- Job: hold one M20 stop bolt above a cross tube on the base of a welding positioner.
- Datum: the tube's flat top, 200 mm deep from front to rear.
- The bolt lies level, points to the front, and has its axis 42 mm above the datum. A nut for it is welded to the front of this part.
- No drive of the machine is meant to push on the bolt. Allow 1 kN on its head, a hard push by hand.
- With the table tilted no further than vertical, moving parts pass 260 mm above the middle of the tube, where this part stands.
- Spatter and knocks are usual. 60 a year.

The load is small, so stiffness against knocks and a simple weld decide the form. A length of 100 × 100 × 10 mm angle stands on end: one leg faces the bolt, and the other braces it from behind. A flat bar would bend far more easily in that direction.

The push gives 1,000 N × 0.042 m = 42 N m at the foot, which is about 2 MPa in this section. S235 is chosen because it welds straight to the tube.

The bolt's hole is 22 mm, a clearance size, because the nut carries the thread. It lies 42 mm up and 50 mm along the leg, in its middle, where a spanner has room. The angle is sawn square at 203 mm, inside the free height. Saw and drill are the only tools needed.

CAD program (build123d, mm):

```python
"""Upright."""

from build123d import *

CLEAR = {4: 4.5, 5: 5.5, 6: 6.6, 8: 9, 10: 11, 12: 13.5, 16: 17.5, 20: 22}
UPRIGHT_LEG = 100
UPRIGHT_WALL = 10
UPRIGHT_HIGH = 203
STOP_BOLT_AT = (50, 42)
DOWN = (Align.CENTER, Align.CENTER, Align.MAX)


def cut_holes(points, diameter, depth, face):
    """Holes that go in from the plane face."""
    with Locations(*[Location(face) * Pos(p) for p in points]):
        Cylinder(diameter / 2, depth, align=DOWN, mode=Mode.SUBTRACT)


with BuildPart() as upright:
    with BuildSketch():
        Rectangle(UPRIGHT_LEG, UPRIGHT_WALL, align=Align.MIN)
        Rectangle(UPRIGHT_WALL, UPRIGHT_LEG, align=Align.MIN)
    extrude(amount=UPRIGHT_HIGH)
    cut_holes([STOP_BOLT_AT], CLEAR[20], UPRIGHT_WALL, Plane.YZ.offset(UPRIGHT_WALL))

result = upright.part
```
